This is the working end of a drill chuck's hand key, which turns a crown gear on the chuck. Sizes are in mm, measured from the chuck's axis along the key's axis, which crosses it at a right angle.

- Bearing hole in the chuck: 6.1 across, mouth 7.2, bottom at 9.35. The nose's surface lies at 15.25.
- Crown gear: 30 straight teeth, tapering to the crossing of the axes. At its 20.9 rim radius the tips lie 6.5 and the gap floors 9 to the side of the key's axis. The gap floors are 1 wide, with sides at 28°.
- The chuck's sleeve, 21.4 in radius, starts 10.7 to the same side.
- A 5.5 round cross bar lies square across the outer end, at least 40 out to leave room for fingers.
- Load: 6 N m by hand, with shocks and drops.
- The key must lift out freely.
- 30,000 a year.

Eleven teeth against thirty multiply the hand's torque by 2.7. The teeth taper along the key's axis, so they leave a forging die cleanly. 16MnCr5 gives hard teeth over a core that survives drops.

The 6 mm pilot has 0.1 mm of play and ends 0.25 mm short of the hole's bottom, so the pinion's face seats on the nose at 15.25 mm and sets the mesh. The teeth run from there to 21.2 mm, past the gear's rim. At the rim their tips reach 8.7 mm and their roots 6.2 mm, which leaves 0.3 mm clear at both ends of the gear's teeth.

A collar, 17.8 mm across and 2 mm thick, backs the teeth and passes the sleeve with 1.8 mm to spare. The 10.5 mm shank ends at 43 mm, where a saddle 1 mm deep locates the bar. Shank, collar and pilot are turned after forging, so the pilot runs true to the teeth.

The model, in build123d:

```python
"""Key pinion."""

from build123d import *

NOSE_D = 30.5
RING_D = 41.8
PINION_TEETH = 11
RIM = RING_D / 2
PINION_TIP, PINION_FILLET = 8.7, 0.35
PINION_GAP = [(6.2, 1.05), (7.55, 2.2), (8.7, 4.45)]  # distance from the key's axis and width, at root, pitch line and tip
PILOT_D, PILOT_TIP = 6, 9.6
PINION_FRONT, PINION_BACK = NOSE_D / 2, 21.2
COLLAR_D, COLLAR_BACK = 17.8, 23.2
SHANK_D, SHANK_END = 10.5, 43
KEY_ROUND = 0.5
BAR_D = 5.5
BAR_Z = SHANK_END + BAR_D / 2 - 1  # the bar is welded into a saddle 1 deep, forged in the shank's end


def corners(sketch, *points):
    return [sketch.vertices().sort_by_distance((r, z))[0] for r, z in points]


left, right = ([(x, side * width / 2) for x, width in PINION_GAP] for side in (1, -1))
with BuildPart() as gap:
    for z in (PINION_FRONT, PINION_BACK):
        with BuildSketch(Plane.XY.offset(z)) as section:
            with BuildLine():
                ThreePointArc(*left)
                ThreePointArc(*right)
                Line(left[0], right[0])
                Line(left[-1], right[-1])
            make_face()
            fillet(section.vertices().group_by(Axis.X)[0], PINION_FILLET)
            scale(by=z / RIM, about=(0, 0, 0))
    loft(ruled=True)
pilot, collar, shank = PILOT_D / 2, COLLAR_D / 2, SHANK_D / 2
with BuildPart() as key:
    with BuildSketch(Plane.XZ) as section:
        Polygon((0, PILOT_TIP), (pilot, PILOT_TIP), (pilot, PINION_FRONT),
                *[(PINION_TIP * z / RIM, z) for z in (PINION_FRONT, PINION_BACK)], (collar, PINION_BACK),
                (collar, COLLAR_BACK), (shank, COLLAR_BACK), (shank, SHANK_END), (0, SHANK_END), align=None)
        fillet(corners(section, (pilot, PILOT_TIP), (pilot, PINION_FRONT), (collar, COLLAR_BACK), (shank, COLLAR_BACK),
                       (shank, SHANK_END)), KEY_ROUND)
    revolve(axis=Axis.Z)
    with PolarLocations(0, PINION_TEETH):
        add(gap.part, mode=Mode.SUBTRACT)
    with Locations(Pos(0, 0, BAR_Z) * Rot(0, 90, 0)):
        Hole(BAR_D / 2)

result = key.part
```
